Needed: a rope wheel for a hand-winched mast, four to a machine, 400 a year.

- Rope: 5 mm steel wire, its centre running 38 mm from the axis. It may come in up to 1.6 degrees off the wheel's plane.
- Bearing: a sealed 6203, 17 x 40 x 12 mm, on a fixed axle. The rope's plane lies 7 mm from the bearing face nearest the bracket, and the bracket is 7 mm from that face.
- At three of the four, a guard pin's near side stands 45 mm from the axis. The rope must not be able to slip out between pin and wheel.
- Load: two falls of rope at up to 2.26 kN each.
- Grit, rain, and repair on site without a press.

The rope wears its groove, so I turn the wheel from C45 and black it.

The outside diameter is 86 mm. That leaves 2 mm to the guard pin, too little for a 5 mm rope. The groove is 7.5 mm deep with a 2.75 mm root radius, so the rope is supported without being pinched. Its sides flare at 45 degrees in all, so a rope coming in 1.6 degrees off doesn't rub the edge.

The wheel is 18 mm wide. The bearing sits in a 40 mm bore against a 2 mm lip, and a circlip in a 42.5 mm groove holds it from the other side, so it can be changed with pliers and a drift. The lip side keeps 5 mm from the bracket. Between the circlip groove and the rope groove, 14 mm of steel remains.

The model, in build123d:

```python
"""Sheave. It turns about z; z = 0 is the lip side, toward the bracket, and the bearing's near face lies at z = 2."""

import math
from build123d import *

ROPE_D = 5
SHEAVE_D = 86
SHEAVE_R = 38
SHEAVE_W = 18
GROOVE_R = 2.75
GROOVE_FLARE = 45
BEARING_D = 40
BEARING_W = 12
SHEAVE_LIP = 2
BORE_GROOVE = (42.5, 1.85)


def turned(points):
    """A solid of revolution about z from its half section (radius, z)."""
    with BuildPart() as piece:
        with BuildSketch(Plane.XZ):
            with BuildLine():
                Polyline(*points, close=True)
            make_face()
        revolve(axis=Axis.Z)
    return piece.part


def recess(radius, groove, z):
    """The four corners of a groove (diameter, width) that starts at z in a face of this radius."""
    d, wide = groove
    return [(radius, z), (d / 2, z), (d / 2, z + wide), (radius, z + wide)]


r, bore, seat = SHEAVE_D / 2, BEARING_D / 2, SHEAVE_LIP + BEARING_W
with BuildPart() as sheave:
    add(turned([(bore - SHEAVE_LIP, 0), (r - 0.5, 0), (r, 0.5), (r, SHEAVE_W - 0.5), (r - 0.5, SHEAVE_W), (bore + 0.5, SHEAVE_W), (bore, SHEAVE_W - 0.5),
                *recess(bore, BORE_GROOVE, seat)[::-1], (bore, SHEAVE_LIP), (bore - SHEAVE_LIP, SHEAVE_LIP)]))
    with BuildSketch(Plane.XZ) as groove:  # flared, with a round root
        apex = SHEAVE_R - ROPE_D / 2 + GROOVE_R - GROOVE_R / math.sin(math.radians(GROOVE_FLARE / 2))
        mouth = (r + 1 - apex) * math.tan(math.radians(GROOVE_FLARE / 2))
        Polygon((apex, SHEAVE_W / 2), (r + 1, SHEAVE_W / 2 - mouth), (r + 1, SHEAVE_W / 2 + mouth), align=None)
        fillet(groove.vertices().sort_by(Axis.X)[0], GROOVE_R)
    revolve(axis=Axis.Z, mode=Mode.SUBTRACT)

result = sheave.part
```
